- Holds a small gear motor in a robot gripper and takes the thrust of its lead screw.
- Datum: screw axis, with z = 0 on the motor's front face.
- The motor face is 10 × 12 mm, with two M1.6 threads 9 mm apart and 3 mm deep. The lead screw is 4 mm across.
- The gripper's case is split along the screw axis and is 20 mm deep inside. Two ribs, 8 mm high, face each other 22 mm apart; they run from 2.5 mm behind the motor's front face to 5.5 mm ahead of it. Grooves can be cut in them, up to 16.5 mm from the axis.
- When the gripper is shut, the moving crosshead comes within 3.5 mm of the motor face.
- Thrust: up to 90 N, pressing the motor toward this part when gripping and pulling it away when opening. The motor stalls at 60 mN m.
- 1,000 a year; some fat and steam.

Only 3.5 mm lies between motor and crosshead, so the part is a flat plate, 3 mm thick, with its two screw heads countersunk. That leaves 0.5 mm free.

It is 30 mm long, so each end reaches 4 mm into its rib. The case halves close over the 19.8 mm width and trap it without screws. The plate then stops both the thrust and the motor's twist.

While gripping, the motor presses on the plate, and the M1.6 screws carry no thrust. Taking 90 N at the middle of the 22 mm span gives 495 N mm. Beside the 4.4 mm screw hole, 15.4 mm of width remains, so the stress is 495 / 23.1 = 21.4 MPa. 5052 sheet bears that easily.

Outline and holes are laser cut in one pass; then the two holes are countersunk. An M1.6 × 5 screw reaches about 2 mm into the motor.

CAD program (build123d, mm):

```python
"""Motor bulkhead."""

from collections import namedtuple
from build123d import *

CLEAR = {1.6: 1.8, 2: 2.3, 2.5: 2.8, 3: 3.4, 4: 4.5, 5: 5.5}
SUNK_HEAD, SUNK_BELOW = 2.24, 0.1  # ISO 10642 head in diameters; how far it lies under the face
BULKHEAD = (19.8, 30, 3)
MOTOR_HOLES = 9
LEAD_SCREW = (4, 44)
Bore = namedtuple("Bore", "at along d depth thread sink rim", defaults=(0, 0, 0))
DOWN = (0, 0, -1)


def drill(bores):
    """Cuts plain, countersunk and tapped holes in the part that is being built."""
    tools = []
    for b in bores:
        r = b.d / 2
        if b.thread:
            mouth = [(b.thread[0] / 2, 0), (b.thread[0] / 2, b.thread[1]), (r, b.thread[1])]
        elif b.rim:
            mouth = [(b.sink / 2, 0), (b.sink / 2, b.rim), (r, b.rim + b.sink / 2 - r)]
        else:
            mouth = [(b.sink / 2, 0), (r, b.sink / 2 - r)] if b.sink else [(r, 0)]
        shape = Face(Wire.make_polygon([(x, 0, z) for x, z in [(0, 0), *mouth, (r, b.depth), (0, b.depth)]]))
        tools.append(Plane(b.at, z_dir=b.along) * Solid.revolve(shape, 360, Axis.Z))
    add(tools, mode=Mode.SUBTRACT)


def bulkhead_holes():
    return [Bore((0, way * MOTOR_HOLES / 2, BULKHEAD[2]), DOWN, CLEAR[1.6], BULKHEAD[2], sink=round(SUNK_HEAD * 1.6 + 2 * SUNK_BELOW, 2)) for way in (1, -1)]


drilled = True

with BuildPart() as plate:
    with BuildSketch():
        RectangleRounded(*BULKHEAD[:2], 1)
        Circle(LEAD_SCREW[0] / 2 + 0.2, mode=Mode.SUBTRACT)
    extrude(amount=BULKHEAD[2])
    if drilled:
        drill(bulkhead_holes())

result = plate.part
```
